- The handle of a steel lock pin on a home exercise machine. It also stops the pin at the right depth.
- Datum: the outer face of the joint that the pin goes through; heights are measured outward from it.
- The pin is 8 mm thick and stands 24 mm out of the joint. It has an 11 mm collar between 20 and 22 mm.
- The handle must rest on the joint's face when the pin is home.
- Pull to release: about 15 N, with two fingers and often sweaty hands.
- No sharp edges, since legs and clothing brush past it.
- It must never come off the pin.
- 60,000 a year, two for each machine.

A ball has no edges and can be gripped from any side, which suits a pin that may sit at any turn. I choose 25 mm, with its centre 20 mm from the joint. A 15 mm neck joins it to the face. About 10 mm of the neck stays clear below the ball, so two fingers can hook behind it.

The knob is bakelite, moulded straight over the pin's end. The pin's collar is locked inside, so no glue, thread or later fitting is needed. There is 3.5 mm of plastic round the shank in the neck and 7 mm round the collar.

The mould parts in a plane through the pin's axis. All surfaces are round about that axis, so they release without added draft. The neck's end is the depth stop, and it is very slightly coned.

CAD program (CadQuery, mm):

```python
"""Knob. The origin is the ball's centre, 20 mm out from the joint's face; z points outward."""

import cadquery as cq

PIN_D = 8
PIN_L = 68
PIN_BURIED = 24
KNOB_D, KNOB_AT, NECK_D = 25, 20, 15


def turned(profile):
    """A solid about z from corners (r, z)."""
    return cq.Workplane("XZ").polyline(profile).close().revolve(360, (0, 0), (0, 1))


PIN_PROFILE = [(0, PIN_BURIED), (5.5, PIN_BURIED - 2), (5.5, PIN_BURIED - 4), (PIN_D / 2, PIN_BURIED - 5), (PIN_D / 2, 1.5 - PIN_L), (PIN_D / 2 - 1, -PIN_L), (0, -PIN_L)]

neck = turned([(0, -KNOB_AT), (PIN_D / 2 + 0.5, -KNOB_AT), (NECK_D / 2, 0.3 - KNOB_AT), (NECK_D / 2, 0), (0, 0)])

knob = (
    cq.Workplane("XY")
    .sphere(KNOB_D / 2)
    .union(neck)
    .cut(turned(PIN_PROFILE).translate((0, 0, -KNOB_AT)))
)

result = knob
```
